Two of these hang under a tilting antenna cradle, and each carries one hinge pin. Ten are needed a year.

From the hinge axis, with z up:

- A horizontal flange, 230 mm long and 140 mm wide, has its underside at z = 143. The lug hangs from it, and two ribs, 36 mm fore and aft of the axis, brace its outer face down to z = 83.
- The pin has a 60 mm shank and a 130 mm flange, which seats on the lug's inner face with six M10 × 30 screws on a 100 mm circle. The pin's flange is 12 mm thick.
- The fixed pedestal stands 5 mm outside the lug's outer face. The centre of its bearing is 41.5 mm from that face.
- The bearing's load is 5.6 kN, vertical.
- The table is 200 mm below the axis, and the cradle tilts up to 18° over it.

The load acts beyond the lug's outer face, so it bends the lug sideways. That calls for thick plate: 40 mm S235, flame cut, then bored and tapped.

With this thickness the load is 61.5 mm from the middle plane and gives 344 N·m. The weakest section is level with the bore, where about 85 mm of width remains, and bending gives it 15 MPa. The thickness also gives the pin 40 mm of seat, and each M10 screw 18 mm of thread.

The head has a radius of 70 mm, so the pin's 130 mm flange is supported all round. Tangents widen it to a root of 210 mm, which leaves 10 mm at each end of the welded flange for the fillet. The bore has a 1 mm lead-in at the face where the pin enters.

The part in CadQuery (millimetres):

```python
"""Hinge lug, about the hinge axis: here y is up, and z runs outward along the pin from the lug's inner face."""

import math
import cadquery as cq

LEAD_IN = 1
HINGE_R = 70
HINGE_SEAL = (60, 80, 8)
LUG_T = 40
LUG_L = 210
LUG_FLANGE = (230, 140, 12)
LUG_PAD = (240, 170, 15)
PIN_BOLTS = (6, 100)
CRADLE_Z = 170
LUG_H = CRADLE_Z - LUG_PAD[2] - LUG_FLANGE[2]


def lug_outline(radius, half, knee, height):
    """A round head about the origin, joined by tangents to a root whose corners run anticlockwise."""
    angle = math.atan2(knee, half) - math.acos(radius / math.hypot(half, knee))
    x, y = radius * math.cos(angle), radius * math.sin(angle)
    return (
        cq.Workplane("XY")
        .moveTo(x, y)
        .lineTo(half, knee)
        .lineTo(half, height)
        .lineTo(-half, height)
        .lineTo(-half, knee)
        .lineTo(-x, y)
        .threePointArc((0, -radius), (x, y))
        .close()
    )


half, knee = LUG_L / 2, LUG_H - 25
part = lug_outline(HINGE_R, half, knee, LUG_H).extrude(LUG_T)

# Hinge bore, with a 45 degree lead-in
part = part.faces(">Z").workplane(origin=(0, 0, 0)).hole(HINGE_SEAL[0])
part = part.faces("<Z").edges(cq.selectors.RadiusNthSelector(0)).chamfer(LEAD_IN)

# The bolt circle straddles the X axis
count, diameter = PIN_BOLTS
part = (
    part.faces(">Z")
    .workplane(origin=(0, 0, 0))
    .polarArray(diameter / 2, 180 / count, 360, count)
    .hole(10)
)

result = part
```
